Low on each side of a welded machine bed, a long skirt sheet needs something to hang on. Design that support.

- It spans from the back of the front cross beam to the rear bulkhead, 2,787 mm, and is held by both.
- The skirt, 1.5 mm thick and 233 mm high, lies flat on its outer face; the tops of skirt and support are level.
- A 25 mm square bar lies along its top, its outer side 12 mm in from the skirt. It carries a floor sheet and the side cover.
- Everything hung on it weighs about 20 kg.
- A knee or trolley may push sideways with 200 N at mid-length; it may spring by 10 mm.
- Indoors. 400 needed yearly.

Vertical load is the easy part: once welded on, the 233 mm skirt stands on edge and acts as a deep web. The sideways push sets the section, since a thin sheet has no stiffness that way.

Square S235 tube of 40 x 40 x 1.5 has I = 55,000 mm⁴. With 200 N at the middle of 2,787 mm it springs by 200 x 2,787³ / (48 x 210,000 x 55,000) = 7.8 mm if its ends turn freely, and less with welded ends. That is inside the 10 mm allowed. A 30 mm tube of the same wall has I of about 22,000 mm⁴ and would spring by nearly 20 mm.

The flat top seats the 25 mm bar, and the flat side takes the skirt's stitch welds. Ends are sawn square, there are no holes, and it weighs about 5 kg.

The model, in build123d:

```python
"""Ledge. It lies along x, which runs from front to rear; x = 0 is the machine's front face, 81.5 ahead of the tube's front end."""

import math
from build123d import *

Z = Vector(0, 0, 1)
DOWN = (Align.CENTER, Align.CENTER, Align.MAX)
NUT_HOLE = {4: 6, 5: 7}
SKIN = 1.5  # thickness of the bulkhead, and of the sheet ahead of the front cross beam
WALL_Y = 2870  # back of the bulkhead
BED_END = WALL_Y - SKIN
BEAM = 80
SILL = 40
LIGHT_WALL = 1.5
FRONT_Y = SKIN + BEAM  # back of the front cross beam


def frame(at, z=Z, x=None):
    """A place whose z axis, and x axis if it matters, point as given."""
    return Plane(origin=at, x_dir=x, z_dir=z).location


def hole(d, depth):
    Cylinder(d / 2, depth, align=DOWN, mode=Mode.SUBTRACT)


def nut_holes(nuts, wall):
    for at, way, thread in nuts:
        with Locations(frame(at, way)):
            hole(NUT_HOLE[thread], wall + SKIN)


w = SILL
h = SILL
wall = LIGHT_WALL
start = FRONT_Y
end = BED_END
nuts = ()
mitres = (0, 0)

with BuildPart() as piece:
    with BuildSketch(Plane.YZ.offset(start - h)):
        RectangleRounded(w, h, 2 * wall)
        RectangleRounded(w - 2 * wall, h - 2 * wall, wall, mode=Mode.SUBTRACT)
    extrude(amount=end - start + 2 * h)
    for x, way, mitre in zip((start, end), (1, -1), mitres):
        split(bisect_by=Plane((x, 0, 0), z_dir=Vector(1, 0, -math.tan(math.radians(mitre))) * way))
    nut_holes(nuts, wall)

result = piece.part
```
